- Swings a small rear support wheel of a wheelchair down to the floor and up again.
- Datum: the arm's pivot axis; angles from the line to the wheel, positive upward with the wheel to the right.
- Pivot: flanged bush, 28 mm outside, 16.5 long, flange 1.5.
- Wheel: M12 bolt at 215 mm; the wheel's middle lies 22 mm outboard of the arm's face.
- Drive link: 12 mm pin at 78 mm and -60°.
- Between the flange of the link's bush and the frame plate there are 22.1 mm for the arm, the bush's flange, a 2 mm shim and a 2.5 mm washer.
- With the wheel down, the link pin's centre comes within 49 mm of the centre of a fixed 52 mm boss.
- Load: 785 N up on the wheel.
- Outdoors, mud; 100 a year.

Three holes in one plane and a narrow gap point to a flat plate. I laser-cut it from 6061-T6, 15.88 mm thick. With flange, shim and washer it fills 21.9 of the 22.1 mm, and the bush sits in it up to its flange. Rolled plate of this thickness can be 0.6 mm over, which is more than the 0.2 mm left, and the arm would jam. So the plate is measured first, and milled down to 15.9 mm if it is thicker.

The bush's seat is bored and the pin's hole reamed in one set-up, because their 78 mm spacing decides where the wheel lands. The seat has a 1.5 mm lead-in on both faces.

Eyes of 26, 15 and 17 mm radius surround pivot, pin and bolt, joined by straight flanks. The 15 mm eye passes the boss with 49 - 26 - 15 = 8 mm to spare. A tapered window takes out metal between the flanks.

The wheel stands beside the arm, so its load bends the plate sideways: 785 N × 30 mm = 23.5 N m. The weakest section is at the bolt hole, 21 mm of metal by 15.88, and it sees 27 MPa.

The model, in OpenSCAD:

```openscad
// Rear arm.

$fn = 96;

PIN_D = 12;
REAR_LONG = 215;
REAR_T = 15.88;
REAR_EYES = [26, 15, 17];
REAR_CRANK_R = 78;
REAR_CRANK_ANGLE = -60;
REAR_BUSH_OD = 28;
REAR_BUSH_CHAMFER = 1.5;
AXLE_BOLT_D = 12;
AXLE_BOLT_CLEAR = AXLE_BOLT_D + 1;
eps = 0.01;

function polar(r, degrees) = [r * cos(degrees), r * sin(degrees)];

REAR_HOLE = polar(REAR_CRANK_R, REAR_CRANK_ANGLE);

// Two circles and the straight flanks that join them.
module belt(a, ra, b, rb) {
    hull() {
        translate(a) circle(ra);
        translate(b) circle(rb);
    }
}

// The room of a bush in a plate that lies evenly about z = 0, with a lead-in on both faces.
module bush_seat(d, lead, thick) {
    r = d / 2;
    h = thick / 2;
    rotate_extrude()
        polygon([
            [0, -h - eps],
            [r + lead + eps, -h - eps],
            [r, lead - h],
            [r, h - lead],
            [r + lead + eps, h + eps],
            [0, h + eps]
        ]);
}

eyes = [[0, 0], REAR_HOLE, [REAR_LONG, 0]];

difference() {
    linear_extrude(height = REAR_T, center = true)
        difference() {
            hull()
                for (i = [0 : 2])
                    translate(eyes[i]) circle(REAR_EYES[i]);
            belt([54, -24], 20, [125, -11], 8);
            translate(REAR_HOLE) circle(d = PIN_D);
            translate([REAR_LONG, 0]) circle(d = AXLE_BOLT_CLEAR);
        }
    bush_seat(REAR_BUSH_OD, REAR_BUSH_CHAMFER, REAR_T);
}
```
